Half of a robot's wrist housing, the half that hangs on the swing joint (J5). Origin on J5's axis, which is y; z points away from the tool.

- Hub at y = 57: 22 mm spigot, 2.5 high, with the cable way inside; six M3 screws on a 33 mm circle clamp this part to the joint; a 4 mm dowel at z = -30.
- Other half at y = 95: x = ±41, z = -93 to 41. M3 screws enter 5.5 mm at x = ±36.5, z = -76 and 36.5; it has 3 mm dowel holes at x = ±36.5, z = -68.
- Tool-drive cup at z = -93: M3 screws enter 6.5 mm at x = ±36, y = 63; 3 mm dowels at x = ±36.5, y = 73.
- A 40 mm square motor stands inside, centred on y = 95, up to z = -31.5.

J5 peaks at 20 N m. Indoors, 100 a year.

The joint's torque enters through one wall and leaves through the bottom edge, so wall and sides should be one piece. I mill a shell from 6061, 82 x 38 x 134 mm, open to the other half and to the cup.

Walls are 2.5 mm. That is enough at the hub: if the dowel alone took 20 N m at 30 mm, its 667 N would press on 4 x 2.5 mm with 67 MPa. The six clamped screws share that load. Their heads lie inside, where the open side gives access before the wrist is closed.

A 22 mm bore fits the hub's spigot and lets the cables in. At the lower corners, bosses of 4.5 mm radius merge into ribs. They hold the cup's screws and dowels and, with two bosses in the upper corners, those of the other half, and leave the middle free for the motor. Pocket corners of 6.5 mm suit a 12 mm cutter.

CAD program (CadQuery, mm):

```python
"""Wrist near half."""

import math
import cadquery as cq

EDGE, SEAM, LEAD = 2, 0.6, 0.5  # chamfers: outer edges, seams, lead-ins
GAP = 3  # air between two links
SKIN = 2.5
RIB_R = 4.5
POCKET_R = 6.5
SLIP = 0.05
PRESS = 0.02
LID_INSET = 4.5
FA = 41
WR_X, WR_TOP, WR_SEAM, WR_BOTTOM, WR_HUB_T, WR_W = 41, 41, -93, -120, 13, 76
WR_NEAR = FA + GAP + WR_HUB_T
J6_Y = WR_NEAR + WR_W / 2
WR_SCREW_Z, WR_PILOT = (-76, WR_TOP - LID_INSET), 22
HUB_DOWEL_Z, WR_DOWEL_Z, CUP_DOWEL_Y = -30, -68, J6_Y - 22
LINK_PCD = 33  # of the link's screws
PITCH = 0.5  # of the M3 screws
CLEARANCE = 3.4

J5_SCREWS = [
    (LINK_PCD / 2 * math.cos(math.radians(a)), LINK_PCD / 2 * math.sin(math.radians(a)))
    for a in (45, 90, 135, 225, 270, 315)
]
WR_SCREWS = [(s * (WR_X - LID_INSET), z) for s in (-1, 1) for z in WR_SCREW_Z]
CUP_SCREWS = [(s * (WR_X - LID_INSET - 0.5), J6_Y - (WR_W - 12) / 2) for s in (-1, 1)]
WR_DOWELS = [(s * (WR_X - LID_INSET), WR_DOWEL_Z) for s in (-1, 1)]
CUP_DOWELS = [(s * (WR_X - LID_INSET), CUP_DOWEL_Y) for s in (-1, 1)]


def drill(body, face, places, d, depth):
    return body.cut(face.pushPoints(places).circle(d / 2).extrude(depth))


def tap(body, face, places, length, grip):
    """The threads of a pattern of M3 screws."""
    depth = length - grip + 1.5 * PITCH
    body = drill(body, face, places, 3, depth)
    return drill(body, face, places, 3 - PITCH, depth + 2 * PITCH)


def room(face, u0, u1, v0, v1, r, bosses, depth):
    """A pocket with corners of radius r, also round its bosses (u, v, radius)."""
    core = face.moveTo((u0 + u1) / 2, (v0 + v1) / 2).rect(u1 - u0 - 2 * r, v1 - v0 - 2 * r).extrude(depth)
    for u, v, radius in bosses:
        core = core.cut(face.moveTo(u, v).circle(radius + r).extrude(depth))
    return core.faces(">Y").wires().toPending().offset2D(r, "arc").extrude(depth, combine=False)


WR_INSIDE = (SKIN - WR_X, WR_X - SKIN, WR_SEAM - 30, WR_TOP - SKIN)
WR_BOSSES = [(s * (WR_X - LID_INSET), z, RIB_R) for s in (-1, 1) for z in (*WR_SCREW_Z, WR_DOWEL_Z, WR_SEAM + 9, WR_SEAM + 1)]

hub_face = cq.Workplane("XZ", origin=(0, WR_NEAR, 0))
lid_face = cq.Workplane("XZ", origin=(0, J6_Y, 0))
cup_face = cq.Workplane("XY", origin=(0, 0, WR_SEAM))

# The outside of the link, with its outer edges chamfered
slab = cq.Workplane("XY", origin=(0, WR_NEAR, WR_SEAM)).box(
    2 * WR_X, J6_Y - WR_NEAR, WR_TOP - WR_SEAM, centered=(True, False, False)
)
half = (
    slab.edges("|X and <Y and >Z").chamfer(EDGE)
    .intersect(slab.edges("|Y and >Z").chamfer(EDGE))
    .intersect(slab.edges("|Z and <Y").chamfer(EDGE))
)

# Breaks the outline of the face that meets the next piece
half = half.faces(">Y").edges().chamfer(SEAM)

half = half.cut(room(lid_face, *WR_INSIDE, POCKET_R, WR_BOSSES, J6_Y - WR_NEAR - SKIN))

# A seat with a lead-in
half = drill(half, hub_face, [(0, 0)], WR_PILOT, -SKIN)
half = half.faces("<Y").edges("%CIRCLE").chamfer(LEAD)

half = drill(half, hub_face, J5_SCREWS, CLEARANCE, -SKIN)
half = tap(half, lid_face, WR_SCREWS, 40, WR_W / 2 - 3.5)
half = tap(half, cup_face, CUP_SCREWS, 30, WR_SEAM - WR_BOTTOM - 3.5)
half = drill(half, hub_face, [(0, HUB_DOWEL_Z)], 4 + SLIP, -SKIN)
half = drill(half, lid_face, WR_DOWELS, 3 - PRESS, 7)
half = drill(half, cup_face, CUP_DOWELS, 3 + SLIP, 5.5)

result = half
```
